Modular devices clip onto a 35 mm rail: a fixed hook holds the top edge, this part the bottom one. They must snap on when pushed and come off with a screwdriver. Eight a product makes 160,000 a year.

Measure from the rail's middle, downward, and from its front face. The rail's lower edge is at 17.5 mm and 1 mm thick. The foot has a guide slot from 1.3 to 3.9 mm behind the face, 15.2 mm wide, between 17.7 and 36 mm down. In front there is room up to 5.3 mm for a spring of 2.6 mm inside diameter, its axis at 3.3 mm, its lower end at 33 mm. A stop rib ends at 21 mm. The housing allows 2.5 mm of travel. At the rail's face it ends 39 or 40 mm down, depending on the device; the surge protector's runs on to 45 mm further forward, its rear corner cut at 45° to let the screwdriver in.

The spring pushes with up to 6 N; a hand may pull the device with 30 N.

The catch is a flat slide, 14.7 mm wide and 2.5 mm thick, injection moulded in glass-filled, flame-retardant nylon.

Its tip reaches 1.8 mm behind the rail's edge. The full travel of 2.5 mm frees it with 0.7 mm to spare. The tip's rear corner is cut at 45°, so the rail pushes the catch down by itself when the device is pressed on.

If the catch alone takes the 30 N at its very tip, 2 mm outside the guide, the stress is 30 × 2 / (14.7 × 2.5² / 6) = 4 MPa.

A lug stands forward into the spring's room. It rests against the stop rib at 21 mm, and a 2.3 mm peg under it keeps the spring in place.

The tail runs to 43.5 mm, past the housing's rear edge. A notch across it, 3 mm high and 1.15 mm deep, gives the screwdriver its hold. The mould parts across the middle and needs no slides.

CAD program (CadQuery, mm):

```python
"""Rail catch. x runs forward from the rail's front face, y up from the rail's middle, z across the device."""

from math import radians, tan
import cadquery as cq

DRAFT = 0.5
PLAY = 0.25
MODULE = 17.8
SKIN = 1.3
HALF = MODULE / 2
INSIDE = HALF - SKIN
CATCH_TOP = -21
CATCH_LUG = -23.5
CATCH_X = 3.3
CATCH_FACES = (-1.35, -3.85)
CATCH_TAIL, CATCH_NOTCH = (-43.5, 9), (-42, -39)  # a housing that ends 40 down covers the notch's upper 1 mm and leaves 2 mm open


def pocket(x0, y0, x1, y1, z0, z1):
    """A rectangular pocket that narrows from its mouth at z0 down to z1."""
    width, length = abs(x1 - x0), abs(y1 - y0)
    inset = 2 * (z0 - z1) * tan(radians(DRAFT))
    return (
        cq.Workplane("XY", origin=((x0 + x1) / 2, (y0 + y1) / 2, z1))
        .rect(width - inset, length - inset)
        .workplane(offset=z0 - z1)
        .rect(width, length)
        .loft(ruled=True)
    )


(front, back), seat, (tail, width) = CATCH_FACES, CATCH_LUG, CATCH_TAIL

blade = (
    cq.Workplane("XY")
    .polyline([(front, -15.7), (front - 0.5, -15.7), (back, -17.7), (back, tail), (front, tail)])
    .close()
    .extrude(INSIDE - PLAY, taper=DRAFT)
)
# the lug starts inside the blade, so that the corners between them stay sharp
lug = (
    cq.Workplane("XY")
    .polyline([(front - 1, seat), (5, seat), (5, CATCH_TOP), (front - 1, CATCH_TOP)])
    .close()
    .extrude(INSIDE - PLAY, taper=DRAFT)
)
pin = cq.Workplane("XZ", origin=(0, seat + 1, 0)).center(CATCH_X, 0).circle(2.3 / 2).extrude(2.5)

result = (
    blade.union(lug)
    .cut(pocket(back - 1, tail - 1, 0, -37.5, INSIDE, width / 2))
    .cut(pocket(-2.5, CATCH_NOTCH[0], 0, CATCH_NOTCH[1], INSIDE, 0))  # notch for a screwdriver
    .mirror("XY", union=True)
    .union(pin)
)
```
